- Supports one corner of a plug-in drive above a circuit board and takes its fixing screw.
- Heights are from the board's top.
- Board: 1.6 thick, with a plated 3.2 hole whose centre is 2.6 from the nearest edge. The joint is soldered in an oven, and nothing of this part may show below the board.
- Drive card: 1.57 thick. Centred in its socket, its underside is at 2.265. The socket slot's lower wall is at 2.15, and the card must not rest on it.
- Screw: M2 x 4, from above through the card. At least 2 mm of thread must engage. With no drive fitted, the screw is turned fully in.
- Load: a 60 N pull along the board, at 3.0 height, possibly all on one support.
- 40,000 a year.

The top has to lie between 2.15 and 2.265, so the height is 2.2: 0.05 above the slot's wall and 0.065 below a centred card.

Brass C360 turns cleanly and takes solder. Turning from bar, top outward, cuts both seats and the thread in one chucking, so the height doesn't depend on a second set-up.

The 3.0 spigot leaves 0.1 of solder gap all round, and at 1.4 long it ends 0.2 inside the board. The M2 thread runs right through. A screw engages 2.4 mm with the card in place, and has a way out below when there is no drive.

The 4 mm body stays 0.6 inside the board's edge. The weakest section is the neck, 3 outside and 2 inside: 60 x 3.0 / 2.13 = 85 MPa, which the brass bears. Both ends have 0.1 chamfers, and the rim has 24 shallow grooves.

The part in CadQuery (millimetres):

```python
"""Standoff."""

import cadquery as cq

STANDOFF_D, EDGE_BREAK, KNURLS, KNURL_DEPTH = 4, 0.1, 24, 0.08
STANDOFF_H = 2.2  # carries the card just clear of the slot's lower wall
SPIGOT_D = 3
SPIGOT_L = 1.4
THREAD_D = 2

standoff = (
    cq.Workplane("XY")
    .circle(STANDOFF_D / 2)
    .extrude(STANDOFF_H)
    .faces("<Z")
    .workplane()
    .circle(SPIGOT_D / 2)
    .extrude(SPIGOT_L)
)
standoff = standoff.faces("<Z or >Z").edges().chamfer(EDGE_BREAK)
standoff = standoff.faces(">Z").workplane().hole(THREAD_D)

knurls = (
    cq.Workplane("XY")
    .polarArray(STANDOFF_D / 2 + KNURL_DEPTH, 0, 360, KNURLS)
    .polygon(4, 4 * KNURL_DEPTH)
    .extrude(STANDOFF_H)
)

result = standoff.cut(knurls)
```
